This is the turning forearm of a robot, 1,000 a year, and it carries the wrist in front, a gear wheel at the back, and cables and hoses (18.5 and 25 mm bundles) inside. Measured back from the wrist's joint face, which has a 176 mm spigot, ten M12 threads at 30° steps on a 212 mm circle and, in the two places left free, 8 mm dowels 107 mm from the axis on the hoses' side and 103 mm on the other, it runs in taper roller bearings of 150 mm bore at 412 to 450 mm and 140 mm bore at 800 to 832 mm, in seals of 180 mm at 391 to 406 mm and 125 mm at 964 to 976 mm, and takes the wheel's 135 mm bore at 860 to 931 mm; the hoses leave sideways about 245 mm back. On that side it also carries a guard round the hoses' window and, 70 mm back, a ring clamp whose foot stands 105 mm from the axis on two M8 screws 40 mm apart. Inside it carries a clip for the cables 125 mm back, reached by a covered hand hole on the other side, 140 mm back, and at its rear end, 980 mm back, a plastic liner pressed into a 90 mm bore 40 mm deep. The joint face bears 3,060 N m of bending and 3,340 N at rest, twice that in hard moves, and 3,800 N m of twist at peak.

A long hollow shape with a flange and side openings is best cast in one piece, so it is sand-cast ductile iron with a cored bore. The seats are turned, and the wheel's seat is ground. So are the two seal tracks, by plunging, because the feed marks of turning would pump oil past the lips.

The weakest plain section is the 144 mm neck just behind the front bearing, with a 118 mm bore. It sees about 3,060 + 3,340 × 0.431 = 4,500 N m, or 28 MPa of bending at rest and 56 in hard moves. Ahead of the bearings the tube grows to about 184 mm outside and 156 mm inside, which gives the hoses room to reach their window of 160 by 72 mm.

The front bearing is pressed on. The rear one slides, so that a lock nut on an M140x2 thread can preload the pair. The wheel is shrunk on with 0.1 mm of interference, backed by two keys. A collar 240 mm across shields the front seal. Ten M12 screws and two dowels hold the wrist.

The model, in FreeCAD:

```python
"""Arm tube. It lies along z: the wrist's joint face is at z = 660 and looks to +z, and distances back from it run toward -z. The hose window looks to +x.
Places given with x lengthwise are in the arm's axes, whose x, y and z are the tube's z, x and y."""

import math
import FreeCAD as App
import Part
from FreeCAD import Vector

SMALL_STOCK = 2.5
SNUG = 0.02  # the front bearing's seat is twice this over the bearing's bore (n6); the dowel's slot is this much wider than the dowel
LEAD = 0.8  # lead-in chamfer of bores and spigots
SLOT_TRAVEL = 0.5  # each way, of a dowel in its slot
X, Y, Z = Vector(1, 0, 0), Vector(0, 1, 0), Vector(0, 0, 1)


def polar(radius, angle, about=(0, 0)):
    return about[0] + radius * math.cos(math.radians(angle)), about[1] + radius * math.sin(math.radians(angle))


def circle_of(count, across, start=0, without=()):
    return [polar(across / 2, start + 360 * k / count) for k in range(count) if k not in without]


def corners_of(width, height, about=(0, 0)):
    return [(about[0] + u * width / 2, about[1] + v * height / 2) for u, v in ((1, 1), (-1, 1), (-1, -1), (1, -1))]


def closed(arcs):
    """The face inside arcs (start, middle, end) and sharp corners (point,), joined by straight lines."""
    edges = []
    for this, following in zip(arcs, arcs[1:] + arcs[:1]):
        if len(this) == 3:
            edges.append(Part.Arc(*this).toShape())
        if (this[-1] - following[0]).Length > 1e-6:
            edges.append(Part.LineSegment(this[-1], following[0]).toShape())
    return Part.Face(Part.Wire(edges))


def outline(corners):
    """A flat face through corners (u, v) or (u, v, radius)."""
    points, arcs = [Vector(c[0], c[1], 0) for c in corners], []
    for k, (corner, p) in enumerate(zip(corners, points)):
        if len(corner) == 2:
            arcs.append((p,))
            continue
        a, b = (points[k - 1] - p).normalize(), (points[(k + 1) % len(points)] - p).normalize()
        half, radius = math.acos(a.dot(b)) / 2, corner[2]
        back = radius / math.tan(half)
        arcs.append((p + a * back, p + (a + b).normalize() * (radius / math.sin(half) - radius), p + b * back))
    return closed(arcs)


def oblong(u0, u1, v0, v1, radius):
    return outline([(u, v, radius) for u, v in ((u0, v0), (u1, v0), (u1, v1), (u0, v1))])


def belt(wheels):
    """The face inside a belt laid anticlockwise round circles (u, v, radius)."""
    leaves = [math.degrees(math.atan2(b[1] - a[1], b[0] - a[0]) - math.acos((a[2] - b[2]) / math.dist(a[:2], b[:2])))
              for a, b in zip(wheels, wheels[1:] + wheels[:1])]
    wraps = [(leaves[k - 1], (leaves[k] - leaves[k - 1]) % 360) for k in range(len(wheels))]
    return closed([tuple(Vector(*polar(w[2], start + wrap * f, w), 0) for f in (0, 0.5, 1))
                   for w, (start, wrap) in zip(wheels, wraps)])


def slab(shape, start, end):
    """Extrudes a shape, drawn in the tube's y and z, along x."""
    flat = shape.rotated(Vector(0, 0, 0), Vector(1, 1, 1), 120).translated(X * start)
    return flat.extrude(X * (end - start))


def turned(profile):
    """Revolves corners (radius, height) or (radius, height, fillet) about z."""
    return outline(profile).rotated(Vector(0, 0, 0), X, 90).revolve(Vector(0, 0, 0), Z, 360)


def steps(*lands):
    """A turned contour from lands (diameter, from, to) or (diameter, from, to, chamfer at from)."""
    points = []
    for across, start, end, *chamfer in lands:
        first = chamfer[0] if chamfer else 0
        points += [(across / 2 - first, start)] * bool(first) + [(across / 2, start + first), (across / 2, end)]
    return [p for k, p in enumerate(points) if k == 0 or p != points[k - 1]]


PITCH = {5: 0.8, 6: 1, 8: 1.25}
CLEARANCE = {12: 13.5}


def hole(seat, way, d, depth, rise=0, thread=0, pitch=0, point=140):
    """A hole in a face that looks the given way, to depth at its full diameter. thread: the tapped length; point: the drill's angle."""
    r, top = d / 2, rise + 0.5
    core = r - pitch / 2
    tip = core / math.tan(math.radians(point / 2))
    wall = [(core, -thread), (r, -thread)] if thread else []
    tool = turned([(0, -depth - tip), (core, -depth), *wall, (r, top), (0, top)])
    return tool.transformed(App.Placement(seat, App.Rotation(Z, way)).toMatrix())


def tapped(seat, way, d, thread):
    return hole(seat, way, d, thread + math.ceil(1.6 * PITCH[d]), thread=thread, pitch=PITCH[d])


RING_FOOT = 85
FRONT_BEARING, REAR_BEARING = (150, 210, 38), (140, 190, 32)  # 32930, 32928
FRONT_BEARING_AT, REAR_BEARING_AT = 210, -172
FRONT_SEAL, REAR_SEAL = (180, 210, 15), (125, 150, 12)
KEY_WIDTH, KEY_HEIGHT, KEY_LENGTH, KEY_SHAFT, KEY_MIDDLE = 20, 12, 63, 135, -235.5
HUB_REAR, HUB_FRONT, HUB_FIT = -271, -200, 0.1  # the tube wheel is shrunk on a ground seat: at the loose end of the fit it holds 4500 N m without its keys
NUT_THREAD = 140
TAB_WASHER = 2
NUT_FACE, TAB_WIDE, TAB_ROOT = REAR_BEARING_AT - TAB_WASHER, 16, 65
BARREL_FRONT = 270
TUBE_D, TUBE_BORE, TUBE_NECK_BORE, TUBE_REAR = 180, 156, 92, -320
WRIST_JOINT, WRIST_FLANGE, TUBE_FLANGE, SCREW_FACE = 660, 240, 26, 192
WRIST_SCREWS = circle_of(12, 212, without=(0, 6))
WRIST_DOWELS = [(107, 0), (-103, 0)]  # at unlike radii, so that the wrist goes on one way only; the tube has a hole for the first and a slot for the second
COLLAR, COLLAR_FACE = 240, BARREL_FRONT + 2  # it shields the front seal
RING_5 = Vector(590, 190, 0)
LINER_SEAT = 90
LINER_SEAT_LONG = 40
WINDOW_SEAT, WINDOW_LONG, WINDOW_WIDE = Vector(415, TUBE_D / 2, 0), 160, 72
TUBE_COVER_SEAT = Vector(520, -94, 0)
TUBE_CLIP = Vector(535, -4, -15)
TUBE_SEATS = steps(
    (REAR_SEAL[0], TUBE_REAR, HUB_REAR - 1, 2),
    (KEY_SHAFT + HUB_FIT, HUB_REAR - 1, HUB_FRONT, 1),
    (NUT_THREAD, HUB_FRONT, NUT_FACE - 4, 1),
    (NUT_THREAD - 3, NUT_FACE - 4, NUT_FACE + 1),
    (REAR_BEARING[0], NUT_FACE + 1, REAR_BEARING_AT + 40),
    (144, REAR_BEARING_AT + 40, FRONT_BEARING_AT - 4, 2),
    (FRONT_BEARING[0] + 2 * SNUG, FRONT_BEARING_AT - 4, FRONT_BEARING_AT + FRONT_BEARING[2], 2),
    (168, FRONT_BEARING_AT + FRONT_BEARING[2], 252),
    (FRONT_SEAL[0], 252, COLLAR_FACE, 2),
) + [(COLLAR / 2 + 1, COLLAR_FACE)]
WRIST_PILOT = 176


def hose_window():
    reach = (WINDOW_LONG - WINDOW_WIDE) / 2
    return belt([(0, WINDOW_SEAT.x - reach, WINDOW_WIDE / 2), (0, WINDOW_SEAT.x + reach, WINDOW_WIDE / 2)])


def tube_casting():
    r, s, back = TUBE_D / 2, SMALL_STOCK, WRIST_JOINT - TUBE_FLANGE - 2
    body = turned([(0, TUBE_REAR), (70, TUBE_REAR), (72 + s, -200), (72 + s, 195), (75 + s, 203), (75 + s, 245), (r + s, 245), (r + s, COLLAR_FACE - s),
                   (COLLAR / 2, COLLAR_FACE - s), (COLLAR / 2, COLLAR_FACE + 7, 4), (r + s, COLLAR_FACE + 13, 24), (r + 2, back, 4),
                   (WRIST_FLANGE / 2, back, 4), (WRIST_FLANGE / 2, WRIST_JOINT + s), (0, WRIST_JOINT + s)])
    ring_pad = slab(oblong(-40, 40, RING_5.x - 20, RING_5.x + 20, 10), 70, RING_5.y - RING_FOOT + s)
    cover_pad = slab(oblong(-34, 34, TUBE_COVER_SEAT.x - 72, TUBE_COVER_SEAT.x + 72, 14), TUBE_COVER_SEAT.y - s, -70)
    body = body.fuse(ring_pad).fuse(cover_pad).removeSplitter()

    neck, seat = TUBE_NECK_BORE / 2, TUBE_REAR + LINER_SEAT_LONG
    bore = turned([(0, TUBE_REAR - 5), (LINER_SEAT / 2 - s, TUBE_REAR - 5), (LINER_SEAT / 2 - s, seat - 6), (neck, seat - 2), (neck, -190), (59, -130), (59, 255, 20),
                   (TUBE_BORE / 2, 300, 20), (TUBE_BORE / 2, WRIST_JOINT + 10), (0, WRIST_JOINT + 10)])
    window = slab(hose_window(), WINDOW_SEAT.y - 50, WINDOW_SEAT.y + 30)
    cover_opening = slab(oblong(-25, 25, TUBE_COVER_SEAT.x - 52, TUBE_COVER_SEAT.x + 52, 14), -120, -40)
    body = body.cut(bore).cut(window).cut(cover_opening)

    x, y, z = TUBE_CLIP
    rib = slab(belt([(z, x, 8), (z + 24, x, 10)]), y - s, 80)  # a rib carries the harness clip
    return body.fuse(rib).removeSplitter()


def tube_cuts():
    r, top = WRIST_PILOT / 2, WRIST_JOINT + 0.5
    # flange face and wrist pilot
    cuts = [Part.makeCylinder(WRIST_FLANGE / 2 + 2, SMALL_STOCK + 0.5, Vector(0, 0, WRIST_JOINT)),
            turned([(0, WRIST_JOINT - 7), (r, WRIST_JOINT - 7), (r, WRIST_JOINT - LEAD), (r + LEAD + 0.5, top), (0, top)])]

    # holes for the wrist's screws
    for x, y in WRIST_SCREWS:
        cuts.append(Part.makeCylinder(CLEARANCE[12] / 2, TUBE_FLANGE + 3.5, Vector(x, y, WRIST_JOINT - TUBE_FLANGE - 3)))

    # dowel, and a short slot that points at it, so that their distance may stray
    cuts.append(hole(Vector(*WRIST_DOWELS[0], WRIST_JOINT), Z, 8, 14))
    x, y = WRIST_DOWELS[1]
    slot = belt([(x + side * SLOT_TRAVEL, y, (8 + SNUG) / 2) for side in (-1, 1)])
    cuts.append(slot.translated(Vector(0, 0, WRIST_JOINT - 14)).extrude(Vector(0, 0, 14.5)))

    # gauge seat
    cuts.append(hole(Vector(0, TUBE_D / 2 + SMALL_STOCK, 325), Y, 8, 10, rise=1, point=118))

    # liner seat
    r, floor = LINER_SEAT / 2, TUBE_REAR + LINER_SEAT_LONG
    cuts.append(turned([(0, TUBE_REAR - 0.5), (r + LEAD + 0.5, TUBE_REAR - 0.5), (r, TUBE_REAR + LEAD), (r, floor), (0, floor)]))

    # tab slot
    cuts.append(slab(oblong(-TAB_WIDE / 2, TAB_WIDE / 2, HUB_REAR - 10, REAR_BEARING_AT + 8, 7), TAB_ROOT - 0.2, NUT_THREAD / 2 + 5.5))

    # guard pad
    x, z = WINDOW_SEAT.y, WINDOW_SEAT.x
    cuts.append(slab(oblong(-44, 44, z - 104, z + 104, 14), x, x + SMALL_STOCK + 1.5))
    cuts += [tapped(Vector(x, 0, z + v), X, 5, 15) for v in (-90, 90)]

    # ring clamp pad
    x, z = RING_5.y - RING_FOOT, RING_5.x
    cuts.append(slab(oblong(-43, 43, z - 23, z + 23, 11), x, x + SMALL_STOCK + 0.5))
    cuts += [tapped(Vector(x, u, z), X, 8, 14) for u in (-20, 20)]

    # key seats
    reach = (KEY_LENGTH - KEY_WIDTH) / 2
    key = belt([(0, KEY_MIDDLE - reach, KEY_WIDTH / 2), (0, KEY_MIDDLE + reach, KEY_WIDTH / 2)])
    floor = KEY_SHAFT / 2 - round(0.6 * KEY_HEIGHT, 1)
    cuts += [slab(key, side * floor, side * (KEY_SHAFT / 2 + 7.5)) for side in (1, -1)]

    # cover pad
    x, z = TUBE_COVER_SEAT.y, TUBE_COVER_SEAT.x
    cuts.append(slab(oblong(-36, 36, z - 74, z + 74, 14), x - SMALL_STOCK - 0.5, x))
    cuts += [tapped(Vector(x, u, z + v), -X, 5, 11) for v, u in corners_of(124, 40)]

    # clip pad
    x, y, z = TUBE_CLIP.y, TUBE_CLIP.z, TUBE_CLIP.x
    cuts.append(slab(oblong(y - 9, y + 36, z - 13, z + 13, 11), x - SMALL_STOCK - 0.5, x))
    cuts.append(tapped(Vector(x, y, z), -X, 6, 12))
    return cuts


casting = tube_casting()
seats = turned([(0, TUBE_REAR - 10), (0, TUBE_REAR), *TUBE_SEATS, (TUBE_SEATS[-1][0], TUBE_REAR - 10)])
back = WRIST_JOINT - TUBE_FLANGE
screw_face = turned([(SCREW_FACE / 2, back - 3), (WRIST_FLANGE / 2 + 2, back - 3), (WRIST_FLANGE / 2 + 2, back), (SCREW_FACE / 2, back)])
tube = casting.cut(seats).cut(screw_face).removeSplitter()

result = tube.cut(tube_cuts())
Part.show(result)
```
